Pocket pliers need a catch that holds two crossed plates shut against a spring.

- Datum: the latch's rivet axis, with z = 0 on the underside of the upper plate. The latch turns below it on a 4.0 mm shoulder, pressed up by an 8 mm curved washer.
- The lower plate fills z = 0 to -2.2. Shut, it has a horn whose far face stands 13.2 mm from the axis. The horn crosses the latch's centreline between 11.3 and 13.2 mm; nearer in, the plate's edge runs 2.35 mm to one side.
- The horn pulls outwards with up to 8 N.
- The latch swings 34° to its parked place, pushed by the thumb from below.
- With the pliers open, a shoulder of the lower plate must stop 5.4 mm from the axis, on the side away from the horn, wherever the latch stands.
- Salt water, wet hands.
- 200,000 a year.

The latch lies in the same layer as the horn it must catch, so it has to pass beneath it. A 4.4 mm wide arm runs out beside the plate, steps down 4.2 mm, crosses under the horn and turns up behind it. The tab's inner face stands 13.3 mm from the axis, 0.1 mm clear of the horn.

The depth of the loop comes from the bend. With a 1.5 mm inside radius, the tab is flat from z = -2.7 upwards, so the horn bears on flat metal over 2 mm of its 2.2 mm thickness and can't ride down a curve. The tab ends 0.2 mm below the upper plate. The loop is also the thumb piece.

Round the 4.15 mm hole, the eye has a heel of 5.4 mm radius, centred on the rivet. An arc stops the lower plate at the same place whichever way the latch points.

It is 1 mm stainless 420, pierced, bent and parted in a progressive die, then hardened so that tab and heel don't wear.

The model, in OpenSCAD:

```openscad
// Latch.

$fn = 96;
eps = 0.01;

LATCH_T = 1;
LATCH_W = 4.4;
LATCH_R = 1.5;
// it loops down under the horn, where the thumb pushes it; the first wall slopes
STEP_X = 8.7;
STEP_ANGLE = 78;
STEP_DROP = 4.2;
FOOT_X = STEP_X + STEP_DROP / tan(STEP_ANGLE);
// and turns up behind it
TAB_X = 13.3;
TAB_H = 4;
LATCH_HOLE_D = 4.15;
HEEL_R = 5.4;  // about the rivet: the jaws' opening stop wherever the latch stands
LATCH_EYE = [[3.8, LATCH_W / 2, 1.5], [2.2, 4.2, 3], [-2.4, 4.2, 4], [-HEEL_R, 0.8, 2],
             [-HEEL_R, -HEEL_R, HEEL_R], [1.6, -HEEL_R, 2], [3.8, -LATCH_W / 2, 1.5]];

back = LATCH_T * tan(STEP_ANGLE / 2);
outside = LATCH_R + LATCH_T;
tab_top = TAB_H - STEP_DROP;

function xy(p) = [p[0], p[1]];
function unit(v) = v / norm(v);

// The arc of radius r that rounds corner c between its neighbours p and n.
function rounded(p, c, n, r) =
    let (
        a = unit(p - c),
        b = unit(n - c),
        half = acos(a * b) / 2,
        centre = c + unit(a + b) * r / sin(half),
        from = c + a * r / tan(half) - centre,
        start = atan2(from[1], from[0]),
        turn = sign(cross(c - p, n - c)) * (180 - 2 * half),
        steps = ceil($fn * abs(turn) / 360)
    )
    [for (i = [0 : steps]) centre + r * [cos(start + turn * i / steps), sin(start + turn * i / steps)]];

// A profile from corners [x, y, radius].
module outline(corners) {
    count = len(corners);
    polygon([
        for (i = [0 : count - 1])
            let (c = corners[i])
            each c[2] == 0
                ? [xy(c)]
                : rounded(xy(corners[(i + count - 1) % count]), xy(c), xy(corners[(i + 1) % count]), c[2])
    ]);
}

module strip() {
    rotate([90, 0, 0])
        linear_extrude(height = LATCH_W, center = true)
            outline([[0, 0, 0], [0, -LATCH_T, 0], [STEP_X - back, -LATCH_T, LATCH_R], [FOOT_X - back, -STEP_DROP - LATCH_T, outside],
                     [TAB_X + LATCH_T, -STEP_DROP - LATCH_T, outside], [TAB_X + LATCH_T, tab_top, 0], [TAB_X, tab_top, 0],
                     [TAB_X, -STEP_DROP, LATCH_R], [FOOT_X, -STEP_DROP, LATCH_R], [STEP_X, 0, outside]]);
}

module eye() {
    translate([0, 0, -LATCH_T])
        linear_extrude(height = LATCH_T)
            outline([[STEP_X - outside, LATCH_W / 2, 0], each LATCH_EYE, [STEP_X - outside, -LATCH_W / 2, 0]]);
}

module hole() {
    translate([0, 0, -LATCH_T - eps])
        cylinder(d = LATCH_HOLE_D, h = LATCH_T + 2 * eps);
}

difference() {
    union() {
        strip();
        eye();
    }
    hole();
}
```
